- Carries the rollers behind the rail on one bogie of a hanging robot, and is set on site so that they press on the rail. It must catch the rail if the load roller fails.
- Datum: rail's mid-plane, bogie's middle, top of the bogie's base.
- Load roller: 22 mm, stud M8x1 x 12, axis 25 up, seated 24 behind the mid-plane.
- Four side rollers: 22 mm, studs M6 x 10, 20 each side of the middle and 32.8 behind. Two seat facing up at 36.5, two facing down at 15.5; each is 9 tall.
- Rail flange: edge 22 behind, top 14 up.
- Rail head, above the flange: side 22 behind, underside 39 up at its edge and 37 at the web. The web's face is 3 behind.
- The rail also has a bend of 300 mm radius, with the cheek on its outside.
- Base: M6 threads 40 each side, 36 behind; back edge 52 behind, with an M5 thread 5 below the top.
- A brush holder may stand on top: M4 at 47 and 56 behind.
- At the rail's ends a 30 mm bumper meets the cheek's end face, 47 from the middle, 37 behind and 26 up.
- Loads: 54 N on the load roller; at worst 111 N m of roll on the bogie, and 0.9 kN from the bumpers on its two cheeks together.
- 240 a year.

All five rollers should keep their places relative to each other, so the cheek is one block of 6061, milled from above and below, with the cross holes made in a jig.

The side rollers' seats give a wing 21 mm thick: two 10 mm studs meet in it with 1 mm between them. Beside the load roller the wing runs on as two hooks. They reach 8 mm over the flange and stay 1.5 mm above it, so in normal running they touch nothing.

Below the wing, a stem and two posts stand on the base, with pockets between them for the lower rollers. The M6 clamping screws pass down through the posts in 8 mm holes, which let the cheek move 1 mm either way. A 7 mm lug hangs 1.5 mm behind the base's edge; an M5 screw through it draws the tyres onto the rail before the cheek is clamped.

The model, in build123d:

```python
"""Rear cheek. Set on the rail, with the rear shell off. The screw in its lug draws it in until the tyres touch, and half a turn more; then the two screws in its wide holes are tightened from above.
z = 0 is the top of the rail, 84 above the top of the bogie's base; y runs backward from the rail's mid-plane."""

from build123d import *

UP = (0, 0, 1)
DOWN = (0, 0, -1)
RIGHT = (1, 0, 0)
BACK = (0, 1, 0)
BOTH = (-1, 1)
PITCH = {2: 0.4, 3: 0.5, 4: 0.7, 5: 0.8, 6: 1, 8: 1.25, 10: 1.5}
CLEAR = {2: 2.4, 3: 3.4, 4: 4.5, 5: 5.5, 6: 6.6, 8: 9}
RAIL_W = 44
RAIL_H = 80
RAIL_FLANGE = 10
BASE_W = 104
BASE_T = 10
BASE_TOP = -84
ROLLER_D = 22
LOAD_ROLLER = (10, 8, 12)
SIDE_ROLLER = (6, 6, 10)
TYRE_SQUEEZE = 0.2  # as set on the rail; in the bend each tyre gives 0.08 more
SIDE_ROLLER_X, SIDE_ROLLER_Y = 20, (RAIL_W + ROLLER_D) / 2 - TYRE_SQUEEZE
LOAD_ROLLER_Z = RAIL_FLANGE - RAIL_H + ROLLER_D / 2
CHEEK_Y = 24
CHEEK_STEM = 8
HOOK_X = 12.5
HOOK_Y = 14
CHEEK_TOP, CHEEK_UNDER, CHEEK_BAR = -47.5, -68.5, RAIL_W / 2 + ROLLER_D + 2
REAR_CHEEK_X, REAR_CHEEK_SCREWS, SETTING_HOLE = 47, [(s * 40, 36) for s in BOTH], 8
LUG_X, LUG_GAP, LUG_T, LUG_H, DRAW_SCREW_Z = 12, 1.5, 7, 12, BASE_TOP - BASE_T / 2
LUG_BACK = BASE_W / 2 + LUG_GAP + LUG_T
HOLDER_SCREW_Y = (47, 56)


def facing(point, way=UP, x_dir=None):
    """A place whose z axis points that way."""
    return Plane(point, x_dir=x_dir or (BACK if abs(way[0]) > 0.9 else RIGHT), z_dir=way).location


def drilled(spots, d, depth, way=UP):
    """Holes into a face that looks that way."""
    with Locations(*[facing(p, way) for p in spots]):
        Cylinder(d / 2, depth, align=(Align.CENTER, Align.CENTER, Align.MAX), mode=Mode.SUBTRACT)


def tapped(spots, m, depth, way=UP, pitch=None):
    """Blind threads, drilled three pitches deeper."""
    pitch = pitch or PITCH[m]
    drilled(spots, m, depth, way)
    drilled(spots, m - pitch, depth + 3 * pitch, way)


def anticlockwise(points):
    area = sum(a[0] * b[1] - a[1] * b[0] for a, b in zip(points, points[1:] + points[:1]))
    return points if area > 0 else points[::-1]


def outline(plane, points, radius=0):
    """A polygon whose corners are rounded, each by its own third number if it has one."""
    with BuildSketch(plane) as sketch:
        Polygon(*anticlockwise([p[:2] for p in points]), align=None)
        for x, y, *own in points:
            if r := (own[0] if own else radius):
                fillet(sketch.vertices().sort_by_distance((x, y, 0))[0], r)
    return sketch.sketch


def rounded(plane, width, height, radius, centre=(0, 0)):
    with BuildSketch(plane) as sketch:
        with Locations(centre):
            RectangleRounded(width, height, radius)
    return sketch.sketch


def cheek(side, wing, foot, screws=()):
    """A foot, and on it a wing with two side rollers above and two below. Beside the load roller two hooks reach over the flange, 1.5 clear of it."""
    half = [(HOOK_X, CHEEK_Y, 3.5), (HOOK_X, HOOK_Y, 1), (wing[0][0], HOOK_Y), *wing]
    for z, height, points in ((CHEEK_UNDER, CHEEK_TOP - CHEEK_UNDER, half), (BASE_TOP, CHEEK_UNDER - BASE_TOP, foot)):
        extrude(outline(Plane.XY.offset(z), [(s * x, side * y, *r) for s in BOTH for x, y, *r in points[::s]], 3), height)
    drilled([(s * SIDE_ROLLER_X, side * SIDE_ROLLER_Y, CHEEK_TOP) for s in BOTH], SIDE_ROLLER[1], CHEEK_TOP - CHEEK_UNDER)
    tapped([(0, side * CHEEK_Y, LOAD_ROLLER_Z)], LOAD_ROLLER[1], LOAD_ROLLER[2] + 3, (0, -side, 0), 1)
    for x, y in screws:
        tapped([(x, y, BASE_TOP)], 6, 15, DOWN)


back, post = BASE_W / 2, SIDE_ROLLER_X + ROLLER_D / 2 + 2
tail = [(REAR_CHEEK_X, back), (LUG_X, back, 6), (LUG_X, LUG_BACK, 2)]
with BuildPart() as rear:
    cheek(1, tail, [(CHEEK_STEM, CHEEK_Y), (CHEEK_STEM, CHEEK_BAR, 8), (post, CHEEK_BAR, 8), (post, CHEEK_Y + 4), (REAR_CHEEK_X, CHEEK_Y + 4), *tail])
    extrude(rounded(Plane.XY.offset(BASE_TOP), 2 * LUG_X, LUG_T, 2, (0, LUG_BACK - LUG_T / 2)), -LUG_H)
    drilled([(0, LUG_BACK, DRAW_SCREW_Z)], CLEAR[5], LUG_T, BACK)
    drilled([(x, y, CHEEK_TOP) for x, y in REAR_CHEEK_SCREWS], SETTING_HOLE, CHEEK_TOP - BASE_TOP)
    tapped([(0, y, CHEEK_TOP) for y in HOLDER_SCREW_Y], 4, 10)

result = rear.part
```
